- One of two upright cheeks that hold a small video camera in a quadcopter's nose, between two decks.
- Datum: y from the aircraft's centre, nose negative; h from the lower deck's top face.
- Lower deck: 3 mm thick, slots 2.2 mm wide at y = -97.6 to -91.4 and -74.6 to -64.4.
- Upper deck: underside at h = 35, 2 mm thick, slot 2.2 mm wide at y = -87.1 to -80.9.
- Camera: 19 mm wide, 9 g, an M2 thread in each side on its tilt axis at y = -95, h = 15.5. A 5 mm washer lies under each screw head.
- The pilot sets the tilt by hand, from level to 40° up, and it must stay there in flight.
- Cameras with other lens lengths should fit by moving the axis a few millimetres.
- 6,000 a year; left and right are both needed.

The slots dictate a flat 2 mm plate, held by its tabs once the decks are screwed together, so it needs no screws of its own. Two tabs go down and one goes up. The lower ones are 2.8 mm long and stay inside the 3 mm deck. Small round reliefs at the tab roots let the plate's edges sit hard on the decks.

The M2 screw is both pivot and clamp: loosened, it lets the camera tilt; tightened, it holds by friction under the washer. It runs in a slot 5.2 mm long, slanted 30° up toward the nose, which gives 3 mm of travel. Two more slots, 6 mm above and below, suit other cameras. The lower one serves only small tilts or shallow bodies: a body like this one, 19 mm high and reaching 10 mm behind its axis, meets the lower deck there at 5° up with the screw at the slot's rear end, and at 15° with it at the front end.

The plate reaches y = -109.6 beside the lens and is cut low behind the camera to save weight. It is routed from 6061-T6 and anodised. Being flat and plain on both faces, one shape serves left and right.

The model, in OpenSCAD:

```openscad
// Camera plate. Lies flat: its x is the aircraft's y, its y the height above the ground, which is h + 16.

$fn = 96;

FOOT_H = 7;
ARM_T = 6;
MIDDLE_T = 3;
TOP_T = 2;
CAMERA_PLATE_T = 2;
STANDOFF_L = 35;
ARM_Z = FOOT_H;
MIDDLE_Z = ARM_Z + ARM_T;
DECK_Z = MIDDLE_Z + MIDDLE_T;
TOP_Z = DECK_Z + STANDOFF_L;
M2_HOLE = 2.2;
CAMERA_PLATE_EDGE = [
    [-62, DECK_Z, 0], [-62, 22, 2], [-68, 26.5, 4], [-85, 27, 3], [-78, 44, 4],
    [-78, TOP_Z, 0], [-99.5, TOP_Z, 2], [-110, 35.5, 4], [-107, 26, 6], [-101, DECK_Z, 0]
];
LOWER_TABS = [[-74.5, -64.5], [-97.5, -91.5]];
UPPER_TAB = [-87, -81];
RELIEF_R = 0.85;
CAMERA_SLOT_L = 5.2;
CAMERA_SLOT_PITCH = 6;
CAMERA_SLOT_SLANT = 30;
PIVOT_Y = -95;
PIVOT_Z = 31.5;

ARC_STEPS = 24;
eps = 0.01;

function xy(c) = [c[0], c[1]];
function unit(v) = v / norm(v);

// The points of the arc that rounds corner p, between corners a and b, to radius r.
function rounded(a, p, b, r) =
    r == 0 ? [p] :
    let (
        u = unit(a - p),
        v = unit(b - p),
        half = acos(u * v) / 2,
        centre = p + unit(u + v) * r / sin(half),
        from = p + u * r / tan(half) - centre,
        start = atan2(from[1], from[0]),
        sweep = -sign(cross(u, v)) * (180 - 2 * half)
    )
    [for (i = [0 : ARC_STEPS])
        let (t = start + sweep * i / ARC_STEPS)
        centre + r * [cos(t), sin(t)]];

// A face inside corners [x, y, radius].
module outline(corners) {
    n = len(corners);
    polygon([
        for (i = [0 : n - 1])
            each rounded(xy(corners[(i + n - 1) % n]), xy(corners[i]),
                         xy(corners[(i + 1) % n]), corners[i][2])
    ]);
}

module tab(ends, root, length) {
    translate([ends[0], length > 0 ? root - eps : root + length])
        square([ends[1] - ends[0], abs(length) + eps]);
}

module slot(length, width) {
    hull()
        for (side = [-1, 1])
            translate([side * (length - width) / 2, 0])
                circle(d = width);
}

tabs = [
    for (ends = LOWER_TABS) [ends, DECK_Z, -(MIDDLE_T - 0.2)],
    [UPPER_TAB, TOP_Z, TOP_T]
];

linear_extrude(CAMERA_PLATE_T)
    difference() {
        union() {
            outline(CAMERA_PLATE_EDGE);
            for (t = tabs)
                tab(t[0], t[1], t[2]);
        }
        for (t = tabs, x = [t[0][0] - RELIEF_R, t[0][1] + RELIEF_R])
            translate([x, t[1]])
                circle(RELIEF_R);
        // the camera's screw lies at the rear end of the middle slot
        translate([PIVOT_Y, PIVOT_Z])
            rotate(-CAMERA_SLOT_SLANT)
                for (k = [-1, 0, 1])
                    translate([-(CAMERA_SLOT_L - M2_HOLE) / 2, k * CAMERA_SLOT_PITCH])
                        slot(CAMERA_SLOT_L, M2_HOLE);
    }
```
